- Sinks a 22 mm control switch below the top of a vehicle's nose, so that passing goods can't knock it.
- The nose is 1.9 mm steel sheet with an opening of 74 x 72 mm, corner radius 3. Datum: the sheet's top face and the opening's centre.
- The switch needs a 22.3 mm hole on that centre. It stands up to 36 mm above its mounting face, and its head is 38 mm across. Its contacts, 30 x 38 mm, reach 45 mm below the sheet that it sits in.
- The head must lie at least 25 mm below the nose's top, with 15 mm of finger room round it.
- Room: 120 mm down from the nose's top, contacts included. A side wall stands 7 mm outside one edge of the opening.
- Load: a hard push on the switch.
- 120 a year.

The pocket is a small open box, folded from one laser-cut blank of 1.9 mm DC01. A pressed cup would need a tool that 120 a year doesn't repay.

Inside it matches the opening, 74 x 72 mm, so no ledge shows along the sides, and the walls' tips meet the underside of the nose for welding. Outside it is 77.8 x 75.8 mm, which clears the side wall by 5 mm. The walls are 66 mm deep. The head then ends 30 mm below the nose's top, and the contacts end about 113 mm down.

Finger room is 17 mm at the narrowest. The 22.3 mm hole sits in the middle of the floor, which the four walls stiffen against a hard push. Round reliefs at the corners keep the folds from tearing into each other. Left open, each would be a hole almost 4 mm wide in the floor, and spills or staples that land in the pocket could drop through it into the nose, which houses the control board. So the four corners, reliefs included, are welded shut from outside before the pocket goes into the nose. A relief is twice as wide as the sheet is thick, so a copper block held inside the corner backs the weld. The pocket is powder coated.

CAD program (CadQuery, mm):

```python
"""Switch pocket, drawn upside down: the underside of its floor lies on z = 0, and the walls run to z = -66, where they meet the underside of the nose. The opening's centre is on the z axis."""

import math

import cadquery as cq

SKIN_T = 1.9
BUTTON_HOLE = 22.3
POCKET_SIZE = (74, 72)
POCKET_DEPTH = 66


def folded_wall(reach, length, depth, t):
    """Wall with its outer face at x = reach, and the bend that joins it to the sheet."""
    relief, seam = t, 0.2
    x, z = reach - 2 * t, -2 * t  # centre of the bend
    s = math.sqrt(0.5)
    bend = (
        cq.Workplane("XZ")
        .moveTo(x, 0)
        .threePointArc((x + 2 * t * s, z + 2 * t * s), (reach, z))
        .lineTo(reach - t, z)
        .threePointArc((x + t * s, z + t * s), (x, -t))
        .close()
        .extrude(length / 2 - 2 * t - relief, both=True)
    )
    wall = (
        cq.Workplane("XY", origin=(reach - t / 2, 0, -depth))
        .box(t, length - 2 * (t + seam), depth - 2 * t, centered=(True, True, False))
    )
    return bend.union(wall)


def pan(a, b, depth, t):
    """Sheet with its top at z = 0 and a wall folded down from each edge of a plan that reaches a along x and b along y."""
    relief = t
    flat = (2 * (a - 2 * t), 2 * (b - 2 * t))
    reliefs = (
        cq.Workplane("XY")
        .rect(*flat, forConstruction=True)
        .vertices()
        .circle(relief)  # corner relief
        .extrude(-t)
    )
    sheet = cq.Workplane("XY").rect(*flat).extrude(-t).cut(reliefs)
    side = folded_wall(a, 2 * b, depth, t)
    end = folded_wall(b, 2 * a, depth, t)
    for wall, angle in ((side, 0), (end, 90), (side, 180), (end, 270)):
        sheet = sheet.union(wall.rotate((0, 0, 0), (0, 0, 1), angle))
    return sheet


a, b = (size / 2 + SKIN_T for size in POCKET_SIZE)
pocket = pan(a, b, POCKET_DEPTH, SKIN_T)  # its corners, reliefs included, are welded shut; the welds aren't drawn
pocket = pocket.cut(cq.Workplane("XY").circle(BUTTON_HOLE / 2).extrude(SKIN_T, both=True))

result = pocket
```
